An ultrasonic mesh disc sprays water from a small tank. It needs a mount that seals it to the tank yet leaves it free to vibrate at 108 kHz. Datum: the floor of the tank's round socket, heights toward the spray side.

The socket is 20 mm across and 4.2 deep. An 8 mm wick comes through its floor and must touch the disc's back. The disc is 16 mm across and 0.8 thick, with its back at height 1.6, and its two thin leads leave at one side through a 2.4 mm slot in the socket. A guard ring will press on the mount down to height 3.4, between radii 7.2 and 9.7. Whichever way the robot hangs, the water stands at most 70 mm high, or 0.7 kPa. Two per robot, 120,000 a year.

A hard mount would damp the disc, and a loose one would leak. Silicone does both jobs: it is soft enough to let the disc ring, and it stands in water for years. The part is compression moulded, and its inner lip strips off the core because the rubber stretches.

It is a ring 20.2 mm outside, 0.1 mm a side larger than the socket, so it centres itself and stays put as soon as it is pushed in. Its rim is no seal, because the slot for the leads opens the socket's wall right down to the floor. It is 4 mm high when free. The guard presses it to 3.4, a squeeze of 15%, which seals it against the socket's floor.

The disc sits in a groove of its own size. Behind it the ring covers 2.5 mm of its edge and leaves an 11 mm opening for the wick. In front a lip covers only 0.8 mm, enough to hold the disc during assembly while the mesh stays clear. A 2 mm slot on one side lets the leads out.

The part in FreeCAD (millimetres):

```python
"""Disc holder. Seals the disc to the tank and lets it ring."""

import FreeCAD as App
import Part
from FreeCAD import Vector

SOCKET_D = 20
HOLDER_T = 4
HOLDER_LIP = 7.2
DISC_D = 16
MESH_T = 0.8


def around(centre, size):
    return centre - size / 2, centre + size / 2


r, (low, high) = SOCKET_D / 2 + 0.1, around(HOLDER_T / 2, MESH_T)

holder = Part.makeCylinder(r, HOLDER_T)
holder = holder.cut(Part.makeCylinder(5.5, HOLDER_T))
holder = holder.cut(Part.makeCylinder(HOLDER_LIP, HOLDER_T - low, Vector(0, 0, low)))
holder = holder.cut(Part.makeCylinder(DISC_D / 2, high - low, Vector(0, 0, low)))
holder = holder.cut(Part.makeBox(SOCKET_D, 2, HOLDER_T - low, Vector(-SOCKET_D, -1, low)))

result = holder.removeSplitter()
Part.show(result)
```
